The rear swing arm of a tracked robot is held up by a shock absorber. Two of these parts, side by side, tie the shock's lower eye to the arm.

Requirements:
- The arm is a steel tube 50 mm wide, with a flat top. It ends 20 mm beyond the eye's centre.
- The eye's centre stands 12 mm above the tube's top.
- The shock's bush fills the 24 mm between the two parts, on an M8 bolt. The eye itself is 21 mm across.
- At full compression the shock pushes with 3 kN on the pair, down and towards the tube's free end, at about 40 degrees to its top.
- The arm swings over stones and through mud for its whole life.
- Four per robot, 480 a year.

The push passes the eye at 40 degrees, so it meets the tube's top about 14 mm beyond it, towards the free end. The ear wants to tip over that way. What holds it down is weld on the other side, and so the foot is lopsided: 26 mm towards the pivot and only 5 mm towards the end.

It is a flat plate of 5 mm S355, laser cut and welded on edge. Each ear takes 1.5 kN. At the foot that gives about 24 N m on 5 × 31² / 6 = 801 mm³, or 30 MPa, plus 6 MPa of direct pressure. That is low, as a weld under endless bumps should be.

Round the 8.4 mm hole the nose has an 11 mm radius, which leaves 6.8 mm of metal. The bolt presses on the hole with 1,500 / (8 × 5) = 38 MPa.

CAD program (build123d, mm):

```python
"""Short ear."""

from math import acos, atan2, cos, degrees, dist, radians, sin
from build123d import *

ARM_H = 40
EAR_T = 5
EYE_D = 8.4
EAR_RISE = {"Tall ear": 37, "Short ear": 32}
EAR_NOSE = 11


def step(point, angle, along, aside=0):
    """The point that lies so far along the direction, and so far to its left."""
    c, s = cos(radians(angle)), sin(radians(angle))
    return (point[0] + along * c - aside * s, point[1] + along * s + aside * c)


def heading(a, b):
    return degrees(atan2(b[1] - a[1], b[0] - a[0]))


def ear_outline(corners, eye, nose):
    """A plate whose outline runs through the corners and round the nose at its eye."""
    first, last = (step(eye, heading(eye, p) + turn * degrees(acos(nose / dist(eye, p))), nose) for p, turn in ((corners[-1], 1), (corners[0], -1)))
    with BuildSketch() as outline:
        with BuildLine():
            Polyline(last, *corners, first)
            TangentArc(first, last, tangent=Vector(first) - Vector(corners[-1]))
        make_face()
        with Locations(eye):
            Circle(EYE_D / 2, mode=Mode.SUBTRACT)
    return outline.sketch


rise = EAR_RISE["Short ear"]

foot = ARM_H / 2 - rise
with BuildPart() as part:
    extrude(ear_outline([(-26, foot + 2), (-26, foot), (5, foot)], (0, 0), EAR_NOSE), EAR_T / 2, both=True)

result = part.part
```
